- Breaks liquid into even droplets under a drone's spray head; speed sets their size.
- Spins at 10,000 rpm with 6 L/min of water. The motor gives 0.12 N·m continuously.
- Datum: lower face of the fixed ring above. Liquid leaves it through an 11 mm opening, all round the spindle.
- The 8 mm spindle stays round to 2.8 mm below the datum. Then come two flats, 5.5 mm apart and 2.2 mm long, and an M5 stud of 12 mm.
- It must come off for cleaning with one spanner.
- Fertiliser, pesticide and grit pass over it all day.
- Yearly need: 480.

Torque limits the diameter. At 66 mm the rim runs at 34.6 m/s, and throwing off 0.1 kg/s takes 0.1 × 34.6 × 0.033 = 0.11 N·m. A 70 mm disc would already need 0.13 N·m.

Acetal resists the liquids, is light and machines cleanly, so the disc is turned and its grooves are milled. A raised hub with a sloping flank catches the liquid close to the spindle and leads it outward. There 36 grooves, 1.6 mm wide and 0.8 mm deep, split it into equal threads and run out through the rim. The underside is bevelled to leave a 1.5 mm edge.

A slot 2 mm deep in the hub takes the spindle's flats and drives the disc. In a slot 9.6 mm long with round ends, the four corners of the flats would foul by 0.12 mm, and the disc would not seat. So the slot is 8.2 mm long, with its four corners rounded to only 0.8 mm, which the cutter for the grooves can mill. The corners of the flats then lie between its straight sides, and the spindle has 0.1 mm of room at each end. A longer slot with round ends would also fit, but its ends would catch much of the liquid and throw it out at two points, so the grooves would not share it equally. A lock nut on the M5 stud clamps the 4 mm below the slot against the spindle's shoulder.

The part in build123d (millimetres):

```python
"""Spray disc. Z points up; z = 0 is the grooved face, 6 mm below the brief's datum."""

import math
from build123d import *

def both_sides(half):
    """The +y half of an outline, followed by its mirror image."""
    return [*half, *((p[0], -p[1], *p[2:]) for p in reversed(half) if p[1])]


SPINDLE_DOG = 2
DISC_D = 66
DISC_T = 3
DISC_HUB = 3
DISC_HUB_D = 14
DISC_SHAFT = 5
DISC_GROOVES = 36


def outline(points):
    """A face through (x, y) or (x, y, corner radius)."""
    spots, runs = [Vector(p[0], p[1]) for p in points], []
    for k, p in enumerate(points):
        at = spots[k]
        if len(p) > 2 and p[2]:
            a, b = (spots[k - 1] - at).normalized(), (spots[(k + 1) % len(spots)] - at).normalized()
            half = math.radians(a.get_angle(b)) / 2
            reach = p[2] / math.tan(half)
            runs.append([at + a * reach, at + (a + b).normalized() * (p[2] / math.sin(half) - p[2]), at + b * reach])
        else:
            runs.append([at])
    edges = []
    for run, after in zip(runs, runs[1:] + runs[:1]):
        if len(run) == 3:
            edges.append(Edge.make_three_point_arc(*run))
        if (after[0] - run[-1]).length > 1e-6:
            edges.append(Edge.make_line(run[-1], after[0]))
    face = Face(Wire(edges))
    return face if face.normal_at().Z > 0 else -face


def slab(face, start, end, plane=Plane.XY, mode=Mode.ADD):
    """Extrudes a face that is drawn on XY between two heights over the plane."""
    extrude(plane.offset(start) * face, end - start, dir=plane.z_dir, mode=mode)


def turned(profile, at=Location(), mode=Mode.ADD):
    """Revolves (radius, z) points about z."""
    add(at * Solid.revolve(Plane.XZ * outline(profile), 360, Axis.Z), mode=mode)


def rounded_plan(long, wide, radius):
    return outline([(x, y, radius) for x, y in both_sides([(long / 2, wide / 2), (-long / 2, wide / 2)])])


DISC_PROFILE = [(DISC_SHAFT / 2, -DISC_T), (DISC_D / 2 - 4, -DISC_T), (DISC_D / 2, -1.5), (DISC_D / 2, 0), (DISC_HUB_D / 2 + 5, 0), (DISC_HUB_D / 2, DISC_HUB), (DISC_SHAFT / 2, DISC_HUB)]
GROOVE_W, GROOVE_DEPTH, GROOVE_START = 1.587, 0.8, 14.5
DOG_SLOT = (8.2, 5.556, 0.8)  # for the spindle's flats: length, width, corner radius

with BuildPart() as disc:
    turned(DISC_PROFILE)
    with BuildSketch():
        with PolarLocations(GROOVE_START + 10, DISC_GROOVES):
            SlotCenterToCenter(20, GROOVE_W)
    extrude(amount=-GROOVE_DEPTH, mode=Mode.SUBTRACT)
    slab(rounded_plan(*DOG_SLOT), DISC_HUB - SPINDLE_DOG, DISC_HUB, mode=Mode.SUBTRACT)

result = disc.part
```
